- Cushions the belt of a hip walking aid against the wearer's waist, over clothes, outdoors.
- Heights are measured from the middle of the 50 mm belt webbing.
- Outside it lies a stiff band, 62 mm high and 1.5 mm thick, about 280 mm across at the hips. The pad is fixed to this band.
- Four clips, each 22 mm wide, sit 92 mm ahead of and behind the hip line. They reach over the belt from above, with the inside of their top at +36 mm, and hold band and pad together in a 6.7 mm gap. Their inner legs, 2.5 mm thick, lie on the wearer's side of the pad and reach down to -57 mm.
- Each clip pushes up or down with about 20 N while the wearer walks; the webbing's edges take this.
- Ahead of the front clips, belly and thighs close in on the belt when the wearer sits.
- A buckle 78 mm long closes at the middle of the front, and must stay free at a waist of 810 mm. The webbing is set at the buckle, equally on both sides, for waists of 700 to 1100 mm.
- 2,000 a year.

The pad has to cushion the belt and those parts of its clips that lie outside it, stay put in their gap, and keep out of the way in front. The clips' inner legs lie bare on its inner face. It is mesh-faced foam, die-cut and laminated to the band while flat, and curves with it round the waist.

The foam is 6 mm thick. With the 1.5 mm band that makes 7.5 mm in a 6.7 mm gap, so each clip squeezes it by 0.8 mm and doesn't wander along the belt.

Round the back and sides the pad is 82 mm high, from 36 mm above the webbing's middle to 46 mm below. Under each front clip it tapers over 22 mm to a height of 56 mm. That still covers the webbing's edges by 3 mm, and leaves less foam to dig in when the wearer sits.

The ends stop 58 mm from the middle, 19 mm clear of the buckle at a waist of 810 mm, with their corners rounded to 4 mm.

At a waist of 700 mm each end comes 55 mm further in, which leaves 6 mm between them. Ends that ran on to 45 mm from the middle would lap by 20 mm behind the buckle.

The part in build123d (millimetres):

```python
"""Waist pad. Tapers on the flat under each front clip.
z = 0 is the middle of its full height, 5 mm below the webbing's middle, and the front is toward -x. WEBBING_Z and PAD_Z are heights above the wearer's hip axis."""

from math import asin, atan2, cos, degrees, hypot, radians, sin
from build123d import *

BELT_HALF = 148
BELT_SIDE_R, BELT_FRONT_R, BELT_BACK_R = 125, 48, 68
CLIP_ANGLE = 40  # how far the belt has turned at each clip
CLIP_FLAT = 30  # straight length under a clip
WEBBING_T = 1.5
WEBBING_Z = 69
BAND_T = 1.5
PAD_W, PAD_T, PAD_Z = 82, 6, 64
PAD_CORNER = 4  # within the last 4.7, which are straight
PAD_END_W, PAD_END_Y = 56, 58  # ahead of the front clips the pad is narrower, and its ends stay 6 apart at the smallest waist
PAD_TAPER_L, PAD_TAPER_R = 22, 12
CLIP_SLOT_T = 4.6
CLIP_TOE_T = 2


def polar(r, angle, about=(0, 0)):
    return (about[0] + r * cos(radians(angle)), about[1] + r * sin(radians(angle)))


SIDE_ARC = (0, BELT_HALF - BELT_SIDE_R)
CLIP_AT = polar(CLIP_FLAT / 2, -CLIP_ANGLE, polar(BELT_SIDE_R, 90 - CLIP_ANGLE, SIDE_ARC))
FLAT_END = polar(CLIP_FLAT / 2, -CLIP_ANGLE, CLIP_AT)
FRONT_ARC, BACK_ARC = (polar(-r, 90 - CLIP_ANGLE, FLAT_END) for r in (BELT_FRONT_R, BELT_BACK_R))
LINING_AT = CLIP_SLOT_T + CLIP_TOE_T


def tangents(circles):
    """The headings of the straights that join circles (x, y, r) in turn. r > 0 is passed anticlockwise, r < 0 clockwise, 0 is a point."""
    return [degrees(atan2(b[1] - a[1], b[0] - a[0]) - asin((b[2] - a[2]) / hypot(b[0] - a[0], b[1] - a[1]))) for a, b in zip(circles, circles[1:])]


def turn(circle, before, after):
    """Degrees through which a course turns on a circle."""
    return (after - before) % 360 if circle[2] > 0 else -((before - after) % 360)


def course(circles, offset=0):
    """The straights and arcs round circles, so far to the left of the course."""

    def on(circle, heading):
        return polar(circle[2] - offset, heading - 90, circle)

    headings = tangents(circles)
    straights = [Edge.make_line(on(a, h), on(b, h)) for a, b, h in zip(circles, circles[1:], headings)]
    arcs = [Edge.make_three_point_arc(on(circle, a), on(circle, a + turn(circle, a, b) / 2), on(circle, b)) for circle, a, b in zip(circles[1:], headings, headings[1:])]
    return [edge for pair in zip(straights, arcs) for edge in pair] + straights[-1:]


def ribbon(circles, thickness):
    """The section of a strip that follows a course."""
    left, right = course(circles, thickness / 2), course(circles, -thickness / 2)
    return Face(Wire([*left, *right, Edge.make_line(left[0] @ 0, right[0] @ 0), Edge.make_line(left[-1] @ 1, right[-1] @ 1)]))


def strip(circles, thickness, width, corners=(0, 0)):
    """Webbing or foam that stands on edge along a course, with the corners of its two ends rounded."""
    with BuildPart() as part:
        extrude(ribbon(circles, thickness), amount=width / 2, both=True)
        for end, radius in zip((circles[0], circles[-1]), corners):
            if radius:
                fillet([part.edges().sort_by_distance((*end[:2], way * width / 2))[0] for way in (-1, 1)], radius)
    return part.part


def mirrored(circles):
    """The same course on the other side of the x axis, run backward."""
    return [(x, -y, r) for x, y, r in reversed(circles)]


def along_arc(centre, r, angle, run):
    """A point of a course: so far anticlockwise along the tangent from a place on a circle."""
    return (*polar(run, angle + 90, polar(r, angle, centre)), 0)


def lining_course(depth, front):
    """Band and pad run behind the clips' slots for the webbing, so far inside the band's outer face. At the back the band meets the webbing, and is sewn to it."""
    back = (BACK_ARC[0], BACK_ARC[1] - (LINING_AT - WEBBING_T) / cos(radians(CLIP_ANGLE)), BELT_BACK_R - WEBBING_T - depth)
    r = BELT_FRONT_R - LINING_AT - depth
    centre = (-FRONT_ARC[0], FRONT_ARC[1])
    end = [(*centre, r), (centre[0] - r, PAD_END_Y, 0)] if front else [along_arc(centre, r, 90 + CLIP_ANGLE, 0)]
    half = [back, (*SIDE_ARC, BELT_SIDE_R - LINING_AT - depth), *end]
    return mirrored(half) + half


PAD = (lining_course(BAND_T + PAD_T / 2, front=True), PAD_T, PAD_W)
PAD_EDGES = [(way * PAD_W / 2, WEBBING_Z - PAD_Z + way * PAD_END_W / 2) for way in (-1, 1)]  # lower and upper, behind and ahead of the taper

blank, (x, y), far = strip(*PAD), CLIP_AT, 3 * CLIP_FLAT
flat = Plane((-x, y, 0), x_dir=polar(1, 180 + CLIP_ANGLE), z_dir=polar(1, 90 + CLIP_ANGLE))
with BuildPart() as offcuts:
    for wide, narrow in PAD_EDGES:
        with BuildSketch(flat):
            with BuildLine():
                FilletPolyline((-CLIP_FLAT, wide), (-PAD_TAPER_L / 2, wide), (PAD_TAPER_L / 2, narrow), (far, narrow), radius=PAD_TAPER_R)
                Polyline((far, narrow), (far, 2 * wide), (-CLIP_FLAT, 2 * wide), (-CLIP_FLAT, wide))
            make_face()
        extrude(amount=BELT_FRONT_R, both=True)
    mirror(about=Plane.XZ)
with BuildPart() as pad:
    add(blank)
    add(offcuts.part, mode=Mode.SUBTRACT)
    fillet([pad.edges().sort_by_distance((*end[:2], z))[0] for end in (PAD[0][0], PAD[0][-1]) for _, z in PAD_EDGES], PAD_CORNER)

result = pad.part
```
